- Needed: 100,000 a year, to keep coolant out of a contact chamber where a moving button enters it.
- Datum: z = 0 is the chamber's flat roof; all diameters are about the button's axis.
- Ceiling above the roof: z = 1.5, flat between 10.7 and 12.2 mm diameter. Roof and ceiling are clamped together on assembly.
- Inside 10.7 mm the ceiling opens upward, narrowing to 9.5 mm from z = 2.0. A steel plate with a 6 mm hole lies at z = 2.4.
- Button: 3.2 mm shaft from z = 0.9 to 2.5, then the underside of a 4.8 mm head. The cap goes on from the shaft's lower end.
- Motion: the button moves 0.9 mm down and back, 10 million times. The cap may add little force.
- Water at 0.1 bar from above, oil and coolant, −10 to +80 °C.
- Static squeeze between 10 and 30%.

Oil and coolant up to 80 °C point to NBR, here at 50 Shore A, compression moulded.

The outer rim is 1 mm wide and 1.9 mm high. The 1.5 mm gap squeezes it by 21%. The cuff's 2.7 mm bore is stretched 19% by the 3.2 mm shaft, and its free top stands 0.2 mm above the head's underside, so it is pressed there as well.

Between them is a fold 9.2 mm across with a 0.8 mm wall. It rolls as the button moves, so nothing slides. Its roof is 1.4 mm above the chamber inside. The head pushes it down by 0.2 mm on assembly and by another 0.9 mm in use, which leaves 0.3 mm at full travel. Its top at 2.2 mm stays 0.2 mm under the plate. The corners are rounded, 0.55 mm inside and 1.35 mm outside, to spread the bending.

Water at 0.1 bar on 9.2 mm pushes with only 0.7 N. The mould parts at the rim's edge and the cuff's lower edge, so flash stays off the squeezed faces.

The part in FreeCAD (millimetres):

```python
"""Seal cap."""

import math

import FreeCAD as App
import Part
from FreeCAD import Vector

ROOF_Z = 28
SEAL_D, SEAL_RIM_W, SEAL_RIM_H, SEAL_WALL = 12.2, 1, 1.9, 0.8  # the cap is of 50 Shore A
FOLD_D, FOLD_H, FOLD_R, CUFF_D, CUFF_BORE, CUFF_Z, CUFF_PUSH = 9.2, 2.2, 0.55, 4.6, 2.7, 30.5, 0.2

# drawn free: the ceiling squeezes its rim by a fifth, the button stretches its cuff, and the fold presses that under the head
r, rim, top = FOLD_D / 2, SEAL_D / 2 - SEAL_RIM_W, CUFF_Z + CUFF_PUSH - ROOF_Z
inside = (r - SEAL_WALL, FOLD_H - SEAL_WALL)
half = [(inside[0], 0), (SEAL_D / 2, 0), (SEAL_D / 2, SEAL_RIM_H), (rim, SEAL_RIM_H), (rim, SEAL_WALL), (r, SEAL_WALL), (r, FOLD_H),
        (CUFF_D / 2, FOLD_H), (CUFF_D / 2, top), (CUFF_BORE / 2, top), (CUFF_BORE / 2, inside[1]), inside]
radii = {inside: FOLD_R, (r, FOLD_H): FOLD_R + SEAL_WALL, (CUFF_D / 2, FOLD_H): 0.4}

points = [Vector(x, 0, z) for x, z in half]
edges = []
last = points[0]
for i in range(1, len(points)):
    corner, radius = points[i], radii.get(half[i], 0)
    if radius:  # round the square corner with a tangent arc
        back = (points[i - 1] - corner).normalize() * radius
        ahead = (points[(i + 1) % len(points)] - corner).normalize() * radius
        middle = corner + (back + ahead) * (1 - math.sqrt(0.5))
        edges.append(Part.LineSegment(last, corner + back).toShape())
        edges.append(Part.Arc(corner + back, middle, corner + ahead).toShape())
        last = corner + ahead
    else:
        edges.append(Part.LineSegment(last, corner).toShape())
        last = corner
edges.append(Part.LineSegment(last, points[0]).toShape())

cap = Part.Face(Part.Wire(edges)).revolve(Vector(0, 0, 0), Vector(0, 0, 1), 360)

result = cap
Part.show(result)
```
